- Fixed in a valve's bonnet, it turns a handwheel's rotation into poppet lift and keeps the poppet from rotating.
- Heights are from the bonnet's underside, up positive. The aluminium bonnet has a 21.2 mm recess up to +5 mm, then an 18 mm bore to +10 mm, with a 0.3 mm chamfer at its lower end.
- Screw: 17-4PH steel, Tr 11 × 2.
- The poppet's stem is 17.5 mm across. Its two opposite 316L keys are 4.8 mm wide, 21 mm across their tips and 3 mm high, with 1 mm root radii. They travel from −18 mm (underside, shut) to −2 mm.
- A 17.5 mm bush head on the stem must stop against this part at +3 mm.
- Room: a 22 mm bellows bore around it, the open poppet at −19 mm, the wheel's hub at +25 mm.
- Upward thrust is 591 N closing, 2,450 N forced. Forced torque is 2 N·m, all of it on this part at the open stop.
- Greased air, 150 °C bake, 10,000 cycles; 3,000 a year.

Thread, key guide and open stop share one axis here, so one turned piece does all three; only its slots are milled. Steel screw and steel keys both slide on it, and aluminium bronze resists seizing against them.

- **Shoulder:** 21 mm across, it pushes up against the bonnet on 55 mm² inside the chamfers: 2,450 / 55 = 44.5 MPa.
- **Press fit:** 18.04 mm over a knurl, which holds the torque. At 150 °C the aluminium bore grows about 18 × 130 × 7e-6 = 0.016 mm more than the bronze, so some of the 0.04 mm grip remains.
- **Thread:** 11 mm long, about five working turns. Flank pressure is 2,450 / (5 × π × 10 × 1) = 16 MPa.
- **Skirt:** 18.8 mm bore, which clears the keys' root radii. It ends at −18 mm, 1 mm above the open poppet.
- **Slots:** 5 mm wide, open below so that the keys can enter. They run 1 mm past the open keys, so the bush meets the skirt's roof before the keys reach the slots' ends.

The model, in CadQuery:

```python
"""Drive nut. Its z = 0 is the skirt's lower end, 18 mm below the bonnet's underside.

Constants that end in _Z are heights along the stem from the face of the valve's axial port.
"""

from math import radians, tan
import cadquery as cq

EDGE = 0.3  # broken edges
FLOOR_Z = 31
SEAT_H = 9
FLANGE_Z = 72
FLANGE_T = 5
PLATE_T = 4
STROKE = 16
POPPET_T = 6
KEY_W = 5
KEY_H = 3
BUSH_HEAD = 2
BONNET_T = 10
NUT_D, NUT_PROUD = 18, 4
SKIRT_D, SKIRT_BORE, SKIRT_GAP = 21, 18.8, 1  # the nut's slotted skirt clears the keys' root radii, and ends so far above the open poppet
SHOULDER_T, PRESS = 2, 0.04  # its shoulder takes the closing force, a knurl the torque
SCREW_D, PITCH, FLANK, CREST_GAP, BACKLASH = 11, 2, 15, 0.25, 0.1
SEAT_Z = FLOOR_Z + SEAT_H
PLATE_Z = FLANGE_Z + FLANGE_T
BONNET_Z, THRUST_Z = PLATE_Z + PLATE_T, SEAT_Z + POPPET_T
NUT_Z = THRUST_Z + STROKE + SKIRT_GAP
NUT_L, SKIRT_L = BONNET_Z + BONNET_T + NUT_PROUD - NUT_Z, KEY_H + BUSH_HEAD + STROKE
SHOULDER_H, KEYWAY_L = SKIRT_L + SHOULDER_T, SKIRT_L - BUSH_HEAD / 2
PITCH_D, NUT_BORE = SCREW_D - PITCH / 2, SCREW_D - PITCH
SCREW_ROOT, NUT_ROOT = NUT_BORE - 2 * CREST_GAP, SCREW_D + 2 * CREST_GAP


def half_section(*corners):
    """A closed profile to revolve about z, from (diameter, z) corners."""
    return cq.Workplane("XZ").polyline([(d / 2, z) for d, z in corners]).close()


def rims(part, d):
    """The circular edges of that diameter, lowest first."""
    circles = part.edges("%CIRCLE").vals()
    return sorted((e for e in circles if abs(2 * e.radius() - d) < 1e-3), key=lambda e: e.Center().z)


def groove_width(d, root):
    """Width at diameter d of the trapezoidal groove that has that root."""
    depth = (d - PITCH_D) * (1 if root > PITCH_D else -1)
    return (PITCH + BACKLASH) / 2 - depth * tan(radians(FLANK))


def thread_turn(root, mouth):
    """One turn of that groove, starting at z = 0 on +x."""
    a, b = groove_width(root, root) / 2, groove_width(mouth, root) / 2
    path = cq.Workplane(obj=cq.Wire.makeHelix(PITCH, PITCH, PITCH_D / 2))
    return half_section((root, -a), (mouth, -b), (mouth, b), (root, a)).sweep(path, isFrenet=True)


def nut_blank():
    seat = NUT_D + PRESS
    part = half_section((SKIRT_BORE, 0), (SKIRT_D, 0), (SKIRT_D, SHOULDER_H), (seat, SHOULDER_H), (seat, NUT_L),
                        (NUT_BORE, NUT_L), (NUT_BORE, SKIRT_L), (SKIRT_BORE, SKIRT_L)).revolve(360, (0, 0, 0), (0, 1, 0))
    part = part.newObject([rims(part, seat)[-1], *rims(part, NUT_BORE)]).chamfer(2 * EDGE)
    return part.newObject([rims(part, SKIRT_BORE)[0], *rims(part, SKIRT_D)]).chamfer(EDGE)


turn = thread_turn(NUT_ROOT, SCREW_ROOT)
part = nut_blank()
for z in range(NUT_L - 1, SKIRT_L - 2 * PITCH, -PITCH):
    part = part.cut(turn.translate((0, 0, z)))
part = part.cut(cq.Workplane("XY").box(2 * SKIRT_D, KEY_W, KEYWAY_L, centered=(True, True, False)))

result = part
```
